A hollow shaft is wanted for a robot's forearm. It turns inside a larger one, has a thinner one inside it, and drives a bevel gear in the wrist.

Positions from the bevel gears' apex, toward the elbow:

- Bevel gear, bore 20, at 19.4 to 42.
- Two ball bearings 20 × 42 × 12, at 42 to 54 and 70 to 82.
- Between them a lip seal 20 × 35 × 7, at 61 to 68, runs straight on the shaft and holds back the bevels' grease.
- Needle rollers run straight on it at 419 to 435, 834 to 850 and 1,189 to 1,205.
- Belt pulley, bore 20, at 1,208 to 1,228, clamped by a taper bush.
- Keyways in both hubs: 6 wide, 2.4 deep.
- Inside: four needle cups, 14 outside, for the 10 mm shaft, and a 14 mm seal at the bevel's end.
- A coupling turns past its far end at 1,239.
- 17 Nm at peak, up to 4,400 rpm; 400 a year.

Needle rollers run directly on the outside, so the surface has to be hard, and the bore has to seat four cups and a seal. Hardened hollow shafting with a honed bore gives both. Sold as 20 h6 it measures 20.00 at most, and the ball bearings need 20.01, so I order it with 0.3 mm left on the outside for grinding. I saw it to run from 20 to 1,238, which stops 1 mm short of the coupling, and grind it true to the bore. Under the lip seal the wheel plunges without feed, since spiral marks would pump grease past the lip.

With 20 outside and 14 inside the wall is 3 mm. A standard 6 × 6 key sinks 3.5 mm and would cut through. Flat keys sunk 1.9 mm leave 1.1. Even if the whole tube were that thin, 17 Nm would give only 46 MPa.

The keyways are 18 mm long, centred at 31 for the gear and 1,216 for the pulley. Past the second ball bearing, at 82, the diameter drops by 0.02 mm, so the bearing that comes from the far end slides along a metre of shaft without force. The bore's ends are countersunk to lead the cups in.

The model, in CadQuery:

```python
"""Middle shaft."""

import cadquery as cq

SEATED = 0.01  # by which a ball bearing's ring is tight on its shaft (k5) and in its seat (M6)

FOREARM_LENGTH = 1400  # axis 3 to the wrist centre
MOTOR_REACH = 50
MOTOR_SEAT = -63
CROSS_SHAFT = 205  # behind the wrist centre
CARTRIDGE_SEAT = 76
KEY_LONG, KEY_WIDE, KEY_HIGH, KEY_SUNK = 18, 6, 4, 1.9
KEY_TIGHT = 0.02  # P9 keyways
BEVEL_KEY, SHAFT_NOSE = 31, 20  # from a bevel's apex
PULLEY_WIDE = 20
ARM_PULLEY = MOTOR_SEAT + MOTOR_REACH - PULLEY_WIDE / 2  # from axis 3
SMALL_NEEDLES = (10, 14, 14)  # HK1014, sealed and greased for life
CARTRIDGE_END = CARTRIDGE_SEAT + 6
COUPLING = (-110, -85, -69, -44)

r = (20 + SEATED) / 2
far = r - SEATED
bore = SMALL_NEEDLES[1]
end = FOREARM_LENGTH - CROSS_SHAFT - COUPLING[3] - 1
keys = (BEVEL_KEY, FOREARM_LENGTH - CROSS_SHAFT - ARM_PULLEY - 2)

profile = [
    (bore / 2, SHAFT_NOSE),
    (r, SHAFT_NOSE),
    (r, CARTRIDGE_END),
    (far, CARTRIDGE_END + 1),
    (far, end),
    (bore / 2, end),
]

piece = (
    cq.Workplane(cq.Plane(origin=(0, 0, 0), xDir=(-1, 0, 0), normal=(0, 1, 0)))
    .polyline(profile)
    .close()
    .revolve(360, (0, 0), (0, 1))
    .faces("<Z or >Z")
    .edges()
    .chamfer(0.5)
)

for z in keys:
    keyway = (
        cq.Workplane(cq.Plane(origin=(r - KEY_SUNK, 0, z), xDir=(0, 0, 1), normal=(1, 0, 0)))
        .slot2D(KEY_LONG, KEY_WIDE - KEY_TIGHT)
        .extrude(KEY_HIGH)
    )
    piece = piece.cut(keyway)

result = piece
```
